A relay's coil pin plugs into a socket, and a circuit board feeds it a few milliamps. Please design the contact between them.

Use the board's lower face and the relay's underside as datums. The pin is 0.5 mm square and 3.5 long, and its centre lies 2.5 mm below the board's face. The board is 0.8 mm thick, with a 1.4 mm plated hole on the pin's centreline, 10.8 mm behind the relay's underside. The tray's floor is 3.5 mm below the board, and the cover is 0.3 mm above it. Along the pin row there is 3.0 mm of room, from 10.1 to 0.8 mm behind the underside. Against the board's face, a gap 0.4 mm deep goes on back to 11.7 mm.

The solder joints must hold while relays are plugged in and pulled out. We use 1,000,000 a year.

Plugging pushes along the board, so a tail alone would work its joint loose. This contact has a flat back soldered on the board's face as well as a tail in the hole. Both come from one tinned phosphor bronze strip of 0.3 mm, stamped and folded.

The body is a channel 2.6 mm wide and 3.5 long. Its sides continue as two leaves that hang from 0.9 to 2.9 mm below the board. The pin lies between 2.25 and 2.75, so it is covered whole.

The leaves stand 0.07 mm apart, and a 0.5 mm pin moves each by about 0.2 mm. Their tips flare to guide it in. The tail is 0.8 mm wide and bends up behind the channel. It ends 0.2 mm beyond the board's far face, where it is soldered.

CAD program (build123d, mm):

```python
"""Coil contact, drawn upside down.

Z = 0 is the board's lower face, and Z runs away from the board.
X = 0 lies 10 mm behind the relay's underside, and X runs toward the relay.
BOARD_Z and TAIL_TOP are heights above the socket's outer side; only their difference counts here.
"""

from build123d import *

LEAF_T = 0.3
LEAF_R = 0.6
LEAF_WIDE = 2
CHANNEL = 3.5
COIL_WIDE = 2.6
LEAF_ROOT, LEAF_THROAT, LEAF_TIP = 4, (8.1, 0.12), (9, 0.8)
LEAF_Z, TAIL_BACK = LEAF_T + LEAF_R, 1.05
LEAF_SLANT = (4.4, 7.4)
BOARD_Z = 4.3
TAIL_TOP = 5.3
TAIL_PATH = [(0, LEAF_T / 2), (-TAIL_BACK, LEAF_T / 2), (-TAIL_BACK, BOARD_Z - TAIL_TOP)]


def figure(points):
    """A closed outline with its corners rounded."""
    with BuildSketch() as s:
        Polygon(*[p[:2] for p in points], align=None)
        for x, y, r in [p for p in points if len(p) > 2 and p[2] > 0]:
            fillet(s.vertices().sort_by_distance((x, y, 0))[0], r)
    return s.sketch


def band(path, wide, radius=0):
    """A band along a middle line that bends with this radius."""
    ways = [(Vector(b) - Vector(a)).normalized() for a, b in zip(path, path[1:])]
    sides = {1: [], -1: []}
    for p, a, b in zip(path, ways[:1] + ways, ways + ways[-1:]):
        mitre = (a + b).rotate(Axis.Z, 90) / (1 + a.dot(b))
        turn = a.cross(b).Z
        for side, edge in sides.items():
            q = Vector(p) + mitre * side * wide / 2
            edge.append((q.X, q.Y, radius + (-wide if side * turn > 0 else wide) / 2 if radius and abs(turn) > 1e-6 else 0))
    return figure(sides[1] + sides[-1][::-1])


def channel_path(wide):
    half = (wide - LEAF_T) / 2
    return [(-half, LEAF_Z + LEAF_WIDE), (-half, LEAF_T / 2), (half, LEAF_T / 2), (half, LEAF_Z + LEAF_WIDE)]


def leaf_path(wide, tip):
    half = (wide - LEAF_T) / 2
    return [(0, half), (LEAF_ROOT, half), LEAF_THROAT, tip]


def contact(wide, channel=CHANNEL, tip=LEAF_TIP, drop=0):
    # The leaves stand under 0.2 apart, so a pin spreads them
    end, top = tip[0] + LEAF_T, LEAF_Z + LEAF_WIDE
    with BuildPart() as p:
        with BuildSketch():
            add(band(leaf_path(wide, tip), LEAF_T, LEAF_R + LEAF_T / 2))
            mirror(about=Plane.XZ)
        extrude(amount=top)
        with BuildSketch(Plane.XZ):
            add(figure([(0, top), (end, top), (end, LEAF_Z - drop), (LEAF_SLANT[1], LEAF_Z - drop), (LEAF_SLANT[0], LEAF_Z), (0, LEAF_Z)]))
        extrude(amount=wide, both=True, mode=Mode.INTERSECT)
        with BuildSketch(Plane.YZ):
            add(band(channel_path(wide), LEAF_T, LEAF_R + LEAF_T / 2))
        extrude(amount=channel)
    return p.part


# Its back is soldered flat on the board and its tail in a hole
with BuildPart() as p:
    add(contact(COIL_WIDE))
    with BuildSketch(Plane.XZ):
        add(band(TAIL_PATH, LEAF_T, LEAF_R + LEAF_T / 2))
    extrude(amount=COIL_WIDE / 2 - LEAF_Z, both=True)

result = p.part
```
